A robot's control cabinet needs its top, which also serves as the connection panel. The walls' outer faces lie at x = ±225 and y = ±230 mm from the middle. These units mount on it:
- a mains inlet at (−130, 10), body 64 across, four M5 screws on a 66 mm square;
- four signal sockets at x = 60, y = −60, 70, 130 and 190, body 23, four M3 on a 26 mm square;
- a network socket at (120, 130), body 16, four M3 on a 20 mm square;
- an emergency stop button at (−40, 170) for a standard 22 mm panel hole.

All have sealing flanges. Allow a 300 N blow of the hand, with less than 2 mm of give so that the seals stay shut. The hall is dusty. We build 400 cabinets a year.

Every unit brings its own seal, so what I owe them is a flat, stiff panel with clean holes. One laser-cut blank of S235, 450 x 460 mm, gives all the openings in a single cut. It is welded to the walls and coated afterwards.

Stiffness sets the sheet. Taken as a plate resting on its four edges and without its holes, 3.04 mm gives 1.3 mm under 300 N at the middle. The walls' thinner sheet, 2.28 mm, would give 3.2 mm.

The openings follow the bodies with a little play: 66 mm for the mains inlet, 23.6 for the signal sockets, 16.4 for the network socket and 22.4 for the button. Fixing holes are 5.5 mm for M5 and 3.4 for M3. There are no other openings, so nothing else needs sealing.

The model, in build123d:

```python
"""Cabinet roof."""

from collections import namedtuple
from build123d import *

SHEET = 2.28
THICK_SHEET = 3.04
CLEAR = {3: 3.4, 4: 4.5, 5: 5.5, 6: 6.6, 8: 9, 10: 11, 12: 13.5, 16: 17.5, 20: 22}
X, Y, Z = Vector(1, 0, 0), Vector(0, 1, 0), Vector(0, 0, 1)
CABINET_W = 450
CABINET_D = 460
CABINET_H = 500


def plane(at=(0, 0, 0), out=Z, x=None):
    out = Vector(out).normalized()
    x = Vector(x) if x is not None else Y if abs(out.X) > 0.9 else X
    return Plane(Vector(at), x_dir=x - out * x.dot(out), z_dir=out)


def seat(at=(0, 0, 0), out=Z, x=None):
    return plane(at, out, x).location


def grid(l, w, z=0, at=(0, 0, 0)):
    return [Vector(a * l / 2, b * w / 2, z) + Vector(at) for a in (-1, 1) for b in (-1, 1)]


def rod(at, way, d, length):
    return Solid.make_cylinder(d / 2, length, plane(at, way))


def remove(*tools):
    add(list(tools), mode=Mode.SUBTRACT)


def pierce(points, out, d, reach=8):
    """Holes that the laser cuts in the blank."""
    remove(*[rod(Vector(p) - Vector(out) * reach, out, d, 2 * reach) for p in points])


WALL_X, WALL_Y, ROOF_Z = CABINET_W / 2 - SHEET, CABINET_D / 2 - SHEET, CABINET_H - THICK_SHEET
GASKET_GAP = 2
DOOR_Y = CABINET_D / 2 + GASKET_GAP
HOOD_X = -60
Unit = namedtuple("Unit", "seat l w h screws thread")
CHASSIS_T = 7.94
CHASSIS_Z = THICK_SHEET + CHASSIS_T
UNITS = {"Transformer": Unit(seat((-70, -110, CHASSIS_Z)), 250, 190, 250, (170, 150), 8),
         "Control unit": Unit(seat((-135, 115, CHASSIS_Z)), 110, 170, 210, (60, 140), 5),
         "Power supply": Unit(seat((-10, 115, CHASSIS_Z)), 90, 130, 130, (60, 100), 5),
         "Servo amplifier": Unit(seat((WALL_X, 0, 160), -X, Y), 380, 270, 140, (340, 230), 6),
         "Contactor-1": Unit(seat((-10, -WALL_Y, 390), Y), 56, 90, 95, (40, 70), 5),
         "Contactor-2": Unit(seat((110, -WALL_Y, 390), Y), 56, 90, 95, (40, 70), 5),
         "Main switch": Unit(seat((-WALL_X, -90, 390), X, Y), 76, 100, 70, (56, 76), 5),
         "Battery box": Unit(seat((WALL_X, 150, 400), -X, Y), 80, 130, 42, (56, 100), 5),
         "Fan": Unit(seat((-128, -WALL_Y, 400), Y), 140, 140, 51, (124.5, 124.5), 4),
         **{f"Cell socket-{k + 1}": Unit(seat((60, y, ROOF_Z), -Z), 36, 36, 22, (26, 26), 3) for k, y in enumerate((130, 70, -60, 190))},  # pendant, fence, line stop, process I/O
         "Bus socket": Unit(seat((120, 130, ROOF_Z), -Z), 28, 28, 22, (20, 20), 3),
         "Air inlet": Unit(seat((CABINET_W / 2, -10, 345), X, Y), 50, 60, 40, (36, 44), 5),
         "Mains inlet": Unit(seat((-130, 10, CABINET_H)), 84, 84, 100, (66, 66), 5),
         "Braking resistor": Unit(seat((105, -CABINET_D / 2, 250), -Y), 140, 470, 200, (70, 420), 6),
         "Fan filter": Unit(seat((-95, -CABINET_D / 2, 370), -Y), 250, 250, 50, (230, 230), 4),
         "Hood filter": Unit(seat((HOOD_X, DOOR_Y + SHEET, 215), Y, -X), 204, 204, 18, (184, 184), 4),
         **{f"Door filter-{k + 1}": Unit(seat((134, DOOR_Y + SHEET, z), Y, -X), 120, 120, 18, (100, 100), 4) for k, z in enumerate((113, 235, 357))}}
CELL_SOCKETS = [name for name in UNITS if name.startswith("Cell")]
STOP_BUTTON = Vector(-40, 170, CABINET_H)


def unit_holes(*names):
    for name in names:
        unit = UNITS[name]
        pierce([(unit.seat * Pos(p)).position for p in grid(*unit.screws)], Plane(unit.seat).z_dir, CLEAR[unit.thread])


with BuildPart() as roof:
    with BuildSketch(Plane.XY.offset(ROOF_Z)):
        RectangleRounded(CABINET_W, CABINET_D, 5)
    extrude(amount=THICK_SHEET)
    unit_holes("Mains inlet", "Bus socket", *CELL_SOCKETS)
    pierce([UNITS[name].seat.position for name in CELL_SOCKETS], Z, 23.6)
    pierce([UNITS["Bus socket"].seat.position], Z, 16.4)
    pierce([UNITS["Mains inlet"].seat.position], Z, 66)
    pierce([STOP_BUTTON], Z, 22.4)  # IEC 60947-5-1 panel hole

result = roof.part
```
